Grit thrown up by a robot's left drive wheel must not reach the electronics beside it. Design the guard over this wheel; 300 a year.

Datum: on the floor plate's top, straight below the axle, in the line of the front fixing threads.

- Tyre: 170 mm diameter, axle 59 mm up, from 10 mm inboard to 38 mm outboard. It rises by up to 15 mm.
- The rocker, an upright steel plate between wheel and electronics, carries the wheel and swings with it. Its outer face is 13 mm inboard.
- Front fixing: M4 threads in the plate, 118 and 134 mm ahead.
- Rear fixing: M4 threads in the top of a bearing block, 97 mm up, 1 mm inboard, 273 and 297 mm behind.
- The side panel's inner face is 40 mm outboard, and its shoulder is 170 mm up. Ahead of the wheel its bottom flange, 3 mm thick, reaches in to 19 mm outboard.
- Only the guard's own weight and thrown grit load it.

With almost no load, one bent strip of 1.5 mm DC01 sheet does the work, zinc plated against damp grit. It is laser cut and has five bends.

The strip rises ahead of the wheel, crosses over it in two 45° steps and slopes down to the bearing block. Its inner faces keep at least 104 mm from the axle. The tyre's radius is 85 mm and it rises 15, so 4 mm stay free at the top.

A width of 46 mm covers nearly the whole tread and still clears the side panel. Near the floor the strip narrows to 22 mm, which takes it past the panel's flange with 8 mm to spare. Both ends lie flat on their threads, with two 4.5 mm holes each.

CAD program (build123d, mm):

```python
"""Left guard. z = 0 is the ground, 26 mm below the brief's datum; +x points outboard, and -y ahead."""

import math
from itertools import pairwise
from build123d import *

FLOOR_Z, FLOOR_T = 20, 6
FLOOR_TOP = FLOOR_Z + FLOOR_T
WHEEL_D = 170
AXLE_Z = WHEEL_D / 2
GUARD_R, GUARD_W, GUARD_NECK, GUARD_T, GUARD_FOOT_Y = 104, 46, 22, 1.5, (-118, -134)
ROCKER_X = 290
PIVOT_Y = 285
PIVOT_Z = 88
SEAT_GAP = 12
SEAT_T = 20
SEAT_RISE = 35
SEAT_TOP_SCREW = 12
SEAT_MID = SEAT_GAP + SEAT_T / 2
SEAT_TOP = PIVOT_Z + SEAT_RISE
LEFT = (1, 0, 0)
CLEAR = {3: 3.4, 4: 4.5, 5: 5.5, 6: 6.6, 8: 9, 10: 11}
HIGH = (Align.CENTER, Align.CENTER, Align.MAX)


def tan(degrees):
    return math.tan(math.radians(degrees))


SIDES = (1, -1)
GUARD_X = ROCKER_X + SEAT_MID + 1


def drill(d, depth, places, z=0):
    """Holes into the piece being built, down from each place: (x, y) at height z, or a Location."""
    with Locations(*[p if isinstance(p, Location) else Pos(*p, z) for p in places]):
        Cylinder(d / 2, depth, align=HIGH, mode=Mode.SUBTRACT)


def folded(line, t, r):
    """The section of a bent sheet that lies on the left of the line, with inside radius r."""
    points = [Vector(p) for p in line]
    ways = [(b - a).normalized() for a, b in pairwise(points)]
    normals = [Vector(-w.Y, w.X) for w in ways]
    mitres = [normals[0], *[(a + b) / (1 + a.dot(b)) for a, b in pairwise(normals)], normals[-1]]
    back = [p + m * t for p, m in zip(points, mitres)]
    with BuildSketch() as section:
        with BuildLine():
            Polyline(*back[::-1], *points, close=True)
        make_face()
        for k, (before, after) in enumerate(pairwise(ways), 1):
            inner, outer = (back[k], points[k]) if before.cross(after).Z > 0 else (points[k], back[k])
            fillet(section.vertices().sort_by_distance(inner)[0], r)
            fillet(section.vertices().sort_by_distance(outer)[0], r + t)
    return section.sketch


GUARD_TOP_SCREWS = [PIVOT_Y + s * SEAT_TOP_SCREW for s in SIDES]
side = 1

top, knee = AXLE_Z + GUARD_R, GUARD_R * tan(22.5)
step = top - SEAT_TOP
line = [(min(GUARD_FOOT_Y) - 8, FLOOR_TOP), (-GUARD_R, FLOOR_TOP), (-GUARD_R, AXLE_Z + knee), (-knee, top), (knee + 6, top), (knee + 6 + step, SEAT_TOP), (max(GUARD_TOP_SCREWS) + 8, SEAT_TOP)]
with BuildPart() as guard:
    extrude(Plane.YZ.offset(-GUARD_NECK / 2) * folded(line, GUARD_T, GUARD_T), GUARD_W, dir=LEFT)
    with Locations((GUARD_NECK / 2, -GUARD_R + 5, 0)):  # it passes the side panel's flange
        Box(GUARD_W, 60, FLOOR_TOP + 16, align=(Align.MIN, Align.MAX, Align.MIN), mode=Mode.SUBTRACT)
    drill(CLEAR[4], GUARD_T, [(0, y) for y in GUARD_FOOT_Y], FLOOR_TOP + GUARD_T)
    drill(CLEAR[4], GUARD_T, [(ROCKER_X + SEAT_MID - GUARD_X, y) for y in GUARD_TOP_SCREWS], SEAT_TOP + GUARD_T)
    if side < 0:
        mirror(about=Plane.YZ, mode=Mode.REPLACE)

result = guard.part
```
